Camera, lens and an interface unit ride on this part in a tilting cradle. Take x from the camera's centreline and y forward from the tilt axis. Two bars below carry it, with M4 threads at x = ±22, y = -64 and -32. The camera, 90 mm wide and 1.8 kg, has 3/8-16 threads at y = -128 and -88, and its 12.7 mm screws must enter it by 4.7 mm (ISO 1222). The 2.05 kg lens has an M4 foot at y = 104, and from y = 139 it reaches below the part's top. Both must shift together by 8 mm either way for balance. The interface unit, 46 mm wide, has M4 threads at x = -75, y = -112 and -92. The cradle's sides stand at x = ±127. Acceleration adds 4.5 m/s² to gravity; 12 are needed a year.

The camera screws fix the thickness: 12.7 - 4.7 = 8 mm. Camera and lens foot get slots with 16 mm of travel, so the pair slides as one, and 3.85 kg x 9.81 x 8 mm gives 0.3 N m of balance either way.

Under the camera the plate is 70 mm wide. From y = -10 it tapers to a 30 mm nose that ends at y = 122, short of the lens's large front. If the foot carried the whole lens, 2.05 x 14.3 = 29 N at 136 mm from the front bar would bend the nose by less than 0.3 mm. A wing to x = -98 holds the interface unit beside the camera.

The bar screws are counterbored, because the camera stands on top of them. The outline's corners are rounded 8 mm for the cutter.

It is milled from 6061-T6 plate in two set-ups and anodised.

The model, in build123d:

```python
"""Camera plate. Camera and lens balance about the tilt axis in the middle of the slots. The nose supports the lens, and the wing carries the interface unit."""

from build123d import *

CLEARANCE = {3: 3.4, 4: 4.5, 6: 6.6}
COUNTERBORE = {3: (6, 3.3), 4: (8, 4.3)}
BAR_PITCH = 22
BARS = [(-64, -82), (-32, -82), (-35, 78)]
BAR_TAPS = (-4 * BAR_PITCH, -BAR_PITCH, BAR_PITCH, 4 * BAR_PITCH)
PLATE_W, PLATE_T, PLATE_FROM, PLATE_TO, WING_TO, WING, NOSE_W, NOSE_TO = 70, 8, -146, -10, -98, (-125, -78), 30, 122
CAMERA_SCREWS = (-128, -88)
SLOT_W = 10
SLOT_TRAVEL = 16
CAMERA = (90, 145, 90)
CAMERA_REAR = -151
LENS_FOOT_AT = 110
INTERFACE_AT = (-75, -81)
INTERFACE_SCREWS = (-112, -92)
LENS_AT = CAMERA_REAR + CAMERA[1]
UP = (0, 0, 1)
CENTRED_DOWN = (Align.CENTER, Align.CENTER, Align.MAX)


def facing(way, *points):
    """Places at the points, with their z axis along way."""
    return [Plane(origin=p, z_dir=way).location for p in points]


def level(z, points, way=UP):
    return facing(way, *[(x, y, z) for x, y in points])


def bore(places, d, depth, lead_in=0):
    with Locations(*places):
        Cylinder(d / 2, depth, align=CENTRED_DOWN, mode=Mode.SUBTRACT)
        if lead_in:
            Cone(d / 2, d / 2 + lead_in, lead_in, align=CENTRED_DOWN, mode=Mode.SUBTRACT)


def counterbored(places, m, depth):
    bore(places, CLEARANCE[m], depth)
    bore(places, *COUNTERBORE[m])


PLATE_HOLES = [(x, y) for x in BAR_TAPS[1:3] for y, _ in BARS[:2]]
INTERFACE_HOLES = [(INTERFACE_AT[0], y) for y in INTERFACE_SCREWS]

h, n = PLATE_W / 2, NOSE_W / 2
with BuildPart() as plate:
    with BuildSketch() as outline:
        nose = [(h, PLATE_TO), (n, PLATE_TO + PLATE_W), (n, NOSE_TO)]
        Polygon((h, PLATE_FROM), *nose, *[(-x, y) for x, y in nose[::-1]], (-h, WING[1]), (WING_TO, WING[1]), (WING_TO, WING[0]), (-h, WING[0]), (-h, PLATE_FROM), align=None)
        fillet(outline.vertices(), 8)
        with Locations([(0, y) for y in CAMERA_SCREWS]):
            SlotCenterToCenter(SLOT_TRAVEL, SLOT_W, rotation=90, mode=Mode.SUBTRACT)
        with Locations((0, LENS_AT + LENS_FOOT_AT)):
            SlotCenterToCenter(SLOT_TRAVEL, CLEARANCE[4], rotation=90, mode=Mode.SUBTRACT)
    extrude(amount=PLATE_T)
    counterbored(level(PLATE_T, PLATE_HOLES), 4, PLATE_T)
    bore(level(PLATE_T, INTERFACE_HOLES), CLEARANCE[4], PLATE_T)

result = plate.part
```
